Please design the piece between a small gear motor and the bracket whose lead screw it turns, in a drone's landing gear (400 a year). Measure z upward from the floor of the bracket's recess, which is 15 wide and 1.5 deep; the screw's axis is the centre. On that floor lies a bush flange, 12 × 1, then the screw's collar, 11 × 2. A second flanged bush, 6 × 8 × 4 with the same flange, must hold the collar down with 0.1 play and take up to 240 N upward. The gear motor is 16 across, with a 9.2 × 1.5 pilot below and M3 ears at ±12 in y; its screws go on into the bracket. All this stands in a round-ended opening of 17 × 35. Motor, bush and screw have to share one axis.

Three things must line up here, so I cut them all in one piece: a spigot of 14.95 for the bracket's recess, a seat of 8 for the bush, and a recess of 9.2 × 1.9 for the motor's pilot. Milled 6061-T6 is enough, as 240 N shared by two M3 screws is little.

The heights follow from the stack. Two flanges of 1, a collar of 2 and 0.1 of play make a room 4.1 deep, bored 12.5 wide to clear the flanges. The bush needs 3 mm above that and the pilot 1.5, with a gap of 0.4 between them, so the mount's top lies at z 9.0 and the motor's recess is 1.9 deep. Without the gap, pilot and bush would meet at z 7.1. Such a bush may be 0.25 too long, and the motor's screws would then push it down, use up the 0.1 play and bind the collar.

The spigot stops 0.2 short of the recess's floor, so the mount seats on the bracket's top face and the play stays as set. In plan it follows the motor, a 16 mm round with two ears 7 wide, and passes the opening. The motor's own screws clamp it, so it needs none of its own.

The model, in build123d:

```python
"""Retract motor mount. Centres the gear motor on the bracket and holds the upper thrust bush; z = 0 is the floor of the bracket's recess."""

import math
from build123d import *

CLEAR = {2: 2.4, 2.5: 2.9, 3: 3.4, 4: 4.5}  # ISO 273 medium
THRUST_BUSH = (6, 8, 4, 12, 1)
THRUST_T = 2
THRUST_PLAY = 0.1
MOUNT_PILOT = (15, 1.5)
GEARMOTOR_PILOT = (9.2, 1.5)
THRUST_ROOM = 2 * THRUST_BUSH[4] + THRUST_T + THRUST_PLAY
PILOT_GAP = 0.4  # keeps the motor's pilot off a bush that is 0.25 too long
MOUNT_H = THRUST_ROOM + THRUST_BUSH[2] - THRUST_BUSH[4] + PILOT_GAP + GEARMOTOR_PILOT[1]
GEARMOTOR_D = 16
GEARMOTOR_EARS = 12
UP = (0, 0, 1)
DOWN = (0, 0, -1)
LOW = (Align.CENTER, Align.CENTER, Align.MIN)
CUT = Mode.SUBTRACT


def turned(point, angle):
    """A point of a plane, turned about the origin."""
    c, s = math.cos(math.radians(angle)), math.sin(math.radians(angle))
    return point[0] * c - point[1] * s, point[0] * s + point[1] * c


def hollow_corners(sketch):
    """The sharp inside corners of a sketch's outline."""
    face = sketch.faces()[0]
    ring = [Vector(*turned((0.2, 0), a + 3)) for a in range(0, 360, 15)]
    return [v for v in face.outer_wire().vertices() if sum(face.is_inside(Vector(v) + step) for step in ring) > 13]


def rod(at, way, d, length, mode=Mode.ADD):
    with Locations(Plane(at, z_dir=way)):
        Cylinder(d / 2, length, align=LOW, mode=mode)


def hole(at, way, d, depth):
    rod(at, way, d, depth, CUT)


def lead_in(at, way, d, size=0.3):
    """The chamfer at a bore's mouth."""
    with Locations(Plane(at, z_dir=way)):
        Cone(d / 2 + size, d / 2, size, align=LOW, mode=CUT)


(pilot, deep), (boss, boss_h) = MOUNT_PILOT, GEARMOTOR_PILOT
with BuildPart() as mount:
    with BuildSketch(Plane.XY.offset(deep)) as plan:
        Circle(GEARMOTOR_D / 2)
        SlotCenterToCenter(2 * GEARMOTOR_EARS, 7, rotation=90)
        fillet(hollow_corners(plan), 3.3)
        with GridLocations(0, 2 * GEARMOTOR_EARS, 1, 2):
            Circle(CLEAR[3] / 2, mode=CUT)
    extrude(amount=MOUNT_H - deep)
    rod((0, 0, 0.2), UP, pilot - 0.05, deep - 0.2)
    hole((0, 0, 0), UP, THRUST_BUSH[3] + 0.5, THRUST_ROOM)
    hole((0, 0, 0), UP, THRUST_BUSH[1], MOUNT_H)
    lead_in((0, 0, THRUST_ROOM), UP, THRUST_BUSH[1], 0.5)
    hole((0, 0, MOUNT_H), DOWN, boss, boss_h + PILOT_GAP)

result = mount.part
```
